A pilot's camera hangs between two of these parts in the nose of a racing quadcopter. Take x from the craft's centre, nose negative, and heights from the lower body plate's upper face.

- The body plates are 2 mm thick and 30 mm apart, held by posts. Each has two slots of 5.1 x 2.1 mm for this part: centred at x = -53 and -38 below, at -48.5 and -38 above.
- The camera pivots on an M2 screw at x = -54.5, height 17.5. The screw squeezes a friction washer against this part.
- Posts fill the space ahead of x = -61, and arms begin behind -33.5.
- The part must not rattle, and has no screws to the body plates.
- The camera weighs 8 g; crashes reach 150 g of acceleration.
- 6,000 a year, outdoors.

With no screws to the body, the two body plates have to do the holding. Tabs 5 mm wide and 2 mm long enter the four slots with 0.1 mm of play. Between the tabs, a land on each edge stands 0.04 mm proud, so the part measures 30.08 mm there. The body plates spring over it and clamp it. The edge ahead of the tabs is set back 0.15 mm, so that only the lands bear.

Reliefs 1.6 mm wide beside each tab keep corner radii out of the way, and the lands seat flat.

The part is flat 2 mm aluminium 7075-T6. It is milled from sheet with a 1.5 mm cutter, which passes through the 1.6 mm reliefs and leaves their 0.75 mm corners; both lands are cut in one clamping so that their distance repeats. 6,000 a year could pay for a stamping die, but at the reliefs its punch would be narrower than this hard sheet is thick, and a stamped edge breaks off at a slant of about 0.1 mm, more than the lands' 0.04 mm. The pivot hole is 2.2 mm. Two slots and a V-shaped cut in the rear edge save mass; the camera's 12 N in a crash is shared by two plates.

CAD program (build123d, mm):

```python
"""Camera plate. Drawn lying flat: x as in the craft, y upward from the bottom plate."""

from build123d import *

PLATE = 2
M2_CLEAR = 2.2
LONG_POST = 30
TAPE = 0.3
FOOT_T = 6
CHEEK_FRONT = -60
CHEEK_BACK = -35.5
TAB = 5
TAB_RELIEF = 1.6
TOP_TABS, BOTTOM_TABS = (-48.5, CHEEK_BACK - TAB / 2), (-53, CHEEK_BACK - TAB / 2)
CHEEK_NIP, CHEEK_CLEAR = 0.04, 0.15  # the land between the tabs stands proud of the posts at both edges, so that the plates spring and clamp it
Z_ARM = FOOT_T + TAPE
PIVOT = (-54.5, 0, 23.8)


def outline(corners):
    """A sketch through the corners (x, y, radius)."""
    with BuildSketch() as sketch:
        with BuildLine():
            FilletPolyline(*[c[:2] for c in corners], radius=[c[2] for c in corners], close=True)
        make_face()
    face = sketch.face()
    return face if face.normal_at().Z > 0 else -face


def bent_slot(points, width):
    """A slot with round ends along the points."""
    with BuildSketch() as slot:
        for a, b in zip(points, points[1:]):
            SlotCenterPoint(((a[0] + b[0]) / 2, (a[1] + b[1]) / 2), b, width)
    return slot.sketch


def tabbed_edge(tabs):
    """A camera plate's edge from front to back, as (x, how far it enters the plate that it meets, radius). Reliefs beside the tabs let the land seat."""
    (a, b), (c, d) = ((x - TAB / 2, x + TAB / 2) for x in tabs)
    relief = lambda x: [(x, -TAB_RELIEF, 0.75), (x + TAB_RELIEF, -TAB_RELIEF, 0.75)]
    return [(CHEEK_FRONT, -CHEEK_CLEAR, 1), (a - TAB_RELIEF, -CHEEK_CLEAR, 0.5), *relief(a - TAB_RELIEF), (a, PLATE, 0.5), (b, PLATE, 0.5), *relief(b),
            (b + TAB_RELIEF, CHEEK_NIP, 0.5), (c - TAB_RELIEF, CHEEK_NIP, 0.5), *relief(c - TAB_RELIEF), (c, PLATE, 0.5), (d, PLATE, 0.5)]


def camera_plate_corners():
    lower = [(x, -out, r) for x, out, r in tabbed_edge(BOTTOM_TABS)]
    upper = [(x, LONG_POST + out, r) for x, out, r in reversed(tabbed_edge(TOP_TABS))]
    back = [(CHEEK_BACK, 4.5, 2), (-47.5, 17.5, 2.5), (CHEEK_BACK, 25.5, 1.5)]
    return lower + back + upper + [(CHEEK_FRONT, 25, 1), (-57.8, 22.5, 2), (CHEEK_FRONT, 20, 1)]


CHEEK_PIVOT = (PIVOT[0], PIVOT[2] - Z_ARM)
CHEEK_SLOTS = (([(-53, 5.5), (-46.5, 8)], 3.5), ([(-52, 24), (-47, 24.5)], 3))

with BuildPart() as plate:
    with BuildSketch():
        add(outline(camera_plate_corners()))
        with Locations(CHEEK_PIVOT):
            Circle(M2_CLEAR / 2, mode=Mode.SUBTRACT)
        for ends, width in CHEEK_SLOTS:
            add(bent_slot(ends, width), mode=Mode.SUBTRACT)
    extrude(amount=PLATE)

result = plate.part
```
